Three planet pins stand out from a carrier disc like posts, and under load they would lean. Please design the piece that ties their free ends together.

The pins are 6 mm in diameter, 22.5 mm from the axle, 120° apart. From the planets' outer thrust washers to the thrust ring beyond there are 1.72 mm, and the pins end 1.52 mm past the washers. The motor's pinion, 20 mm over its tips, ends level with this piece and turns at a different speed. The thrust ring, 48 to 55.7 mm, rubs on the outer face at up to 806 rpm, and the recess round it is 56 mm. Each pin carries 326 N at peak, 5.6 mm from the disc's face, and all three are pushed the same way round the axle. Everything runs in grease. We need 2,000 a year.

The tie only has to keep three holes at their distance, so a flat ring is enough: 1.52 mm DC01 sheet, laser cut. A laser edge is too rough for a press fit, so the pin holes are drilled and reamed in a jig to 5.98 mm, 0.02 under the pins.

Only the pins hold the ring, so it turns with them when all three are pushed the same way round: it evens out their loads, but does not stop them leaning together. The disc bears the full 326 N. With 63.6 mm⁴ for a 6 mm steel pin, each bends by 326 x 5.6² / (2 x 210,000 x 63.6) = 0.0004 rad, or 0.004 mm across a planet 10 mm wide, which is less than the usual error of a hobbed tooth. Even if one pin's whole load came here, 326 / (6 x 1.52) = 36 MPa on the hole's wall is low even for soft sheet. The sheet thickness puts the outer face flush with the pin ends and leaves 0.2 mm to the thrust ring.

Outside it is 55 mm, which leaves 2 mm of metal beyond each pin hole and 0.5 mm to the recess. The 30 mm bore stands 5 mm clear of the pinion all round.

CAD program (CadQuery, mm):

```python
"""Carrier cheek."""

from math import cos, radians, sin
import cadquery as cq


def polar(r, angle):
    return r * cos(radians(angle)), r * sin(radians(angle))


PRESS = 0.02
MODULE = 1
SUN1_TEETH = 18
PLANET1_TEETH = 27
PLANET_ANGLES = (0, 120, 240)
ORBIT1 = MODULE * (SUN1_TEETH + PLANET1_TEETH) / 2
PIN1_SPOTS = [polar(ORBIT1, a) for a in PLANET_ANGLES]
PIN1_D = 6
CARRIER1_D = 55
CHEEK_T, CHEEK_BORE = 1.52, 30

result = (
    cq.Workplane("XY")
    .circle(CARRIER1_D / 2)
    .circle(CHEEK_BORE / 2)
    .extrude(CHEEK_T)
    .faces(">Z")
    .workplane(origin=(0, 0, 0))
    .pushPoints(PIN1_SPOTS)
    .hole(PIN1_D - PRESS)
)
```
